Design the piece that lets a bought FPV camera tilt inside a quadcopter's canopy. The camera offers only its ABS lens holder: a 9.6 mm cylinder, 3.8 mm long, in front of a 10 mm square foot whose front face lies 0.2 mm behind the tilt axis, with the lens axis 1.4 mm above that axis. The canopy's cheeks are 17.4 mm apart and 1.2 mm thick, have quarter-round seats of 1.65 mm radius on the tilt axis, and are crossed there by two 1.4 x 4 mm thread-forming screws; a crash may push the lens back with 100 N.

With no screw holes in the camera, the bracket has to be bonded on. ABS matches the holder, so one adhesive suits both sides. A collar 2.6 mm long and 1.1 mm thick slips over the holder with a 0.06 mm glue line. It offers about 70 mm² of bond; at 5 MPa that is 350 N against the 100 N blow.

Two round ears, 3.2 mm thick, stand on the tilt axis, 1.4 mm below the lens axis. They reach back beside the square foot with 0.15 mm of play a side, which keeps the camera from turning in the collar. Over their ends they measure 17.2 mm, so they pass between the cheeks with 0.1 mm at each side, and chamfers of 0.3 mm lead them in. Webs tie them to the collar.

Each ear has a 1.1 mm pilot hole, 3.2 mm deep; the screw enters by 2.7 mm. The injection mould parts through the ears' axis, and two side pins form the pilots.

CAD program (build123d, mm):

```python
"""Camera bracket. The origin lies on the lens axis, 1.4 straight above the tilt axis; x runs along the tilt axis, y up and z forward out of the lens."""

import functools
from build123d import *

PILOT_D, PILOT_DEEP, PILOT_LEAD_IN = 1.1, 3.7, 0.2  # for 1.4 thread-forming screws
CHEEK_IN = 8.7
EAR_END_PLAY = 0.1
LENS_AHEAD, LENS_ABOVE = 8.8, 1.4
HOLDER_D = 9.6
HOLDER_BASE = 10
HOLDER_BASE_AT = 9
COLLAR_T, COLLAR_L, BRACKET_EAR_D, EAR_PLAY = 1.2, 2.6, 3.2, 0.15
GLUE_LINE, LEAD_IN = 0.06, 0.3  # 70 mm2 of glue round the holder bear 350 N; a blow on the lens at 3 m/s gives 100 N
UP = (Align.CENTER, Align.CENTER, Align.MIN)
DOWN = (Align.CENTER, Align.CENTER, Align.MAX)


def outline(plane, points):
    """A face from corner points on a plane."""
    return Face(Wire.make_polygon([plane.from_local_coords(p) for p in points]))


def behind_lens(depth):
    return Plane.XY.offset(LENS_AHEAD - depth)


def bracket_pilot(side):
    """Pilot hole of one tilt screw, with its lead-in, and the way out along its axis."""
    with BuildPart() as pilot:
        with Locations(Plane((side * (CHEEK_IN - EAR_END_PLAY), -LENS_ABOVE, 0), z_dir=(side, 0, 0))):
            Cylinder(PILOT_D / 2, PILOT_DEEP - 0.5, align=DOWN)
            Cone(PILOT_D / 2, PILOT_D / 2 + PILOT_LEAD_IN, PILOT_LEAD_IN, align=DOWN)
            Cylinder(PILOT_D / 2 + PILOT_LEAD_IN, 6, align=UP)
    return pilot.part


@functools.cache
def bracket_blank():
    with BuildPart() as bracket:
        with BuildSketch(behind_lens(HOLDER_BASE_AT)):
            Circle(HOLDER_D / 2 + COLLAR_T)
        extrude(amount=COLLAR_L)
        # ears, which flank the square foot of the lens holder and keep it from turning
        for side in (1, -1):
            with BuildSketch(Plane.YZ.offset(side * (HOLDER_BASE / 2 + EAR_PLAY))):
                with Locations((-LENS_ABOVE, 0)):
                    Circle(BRACKET_EAR_D / 2)
            extrude(amount=side * (CHEEK_IN - EAR_END_PLAY - HOLDER_BASE / 2 - EAR_PLAY))
            chamfer(bracket.faces().sort_by(Axis.X)[-1 if side > 0 else 0].edges(), LEAD_IN)
            web = [(4, -LENS_ABOVE - 0.8), (CHEEK_IN - 2.4, -LENS_ABOVE - 0.8), (CHEEK_IN - 2.4, -LENS_ABOVE + 1.2), (5, 2), (4, 2)]
            extrude(outline(behind_lens(HOLDER_BASE_AT), [(side * x, y) for x, y in web]), amount=1.9, dir=(0, 0, 1))
        with Locations(behind_lens(HOLDER_BASE_AT)):
            bore = HOLDER_D / 2 + GLUE_LINE
            Cylinder(bore, COLLAR_L, align=UP, mode=Mode.SUBTRACT)
            Cone(bore + LEAD_IN - 0.05, bore, LEAD_IN, align=UP, mode=Mode.SUBTRACT)
    return bracket.part


with BuildPart() as bracket:
    add(bracket_blank())
    for side in (1, -1):
        add(bracket_pilot(side), mode=Mode.SUBTRACT)

result = bracket.part
```
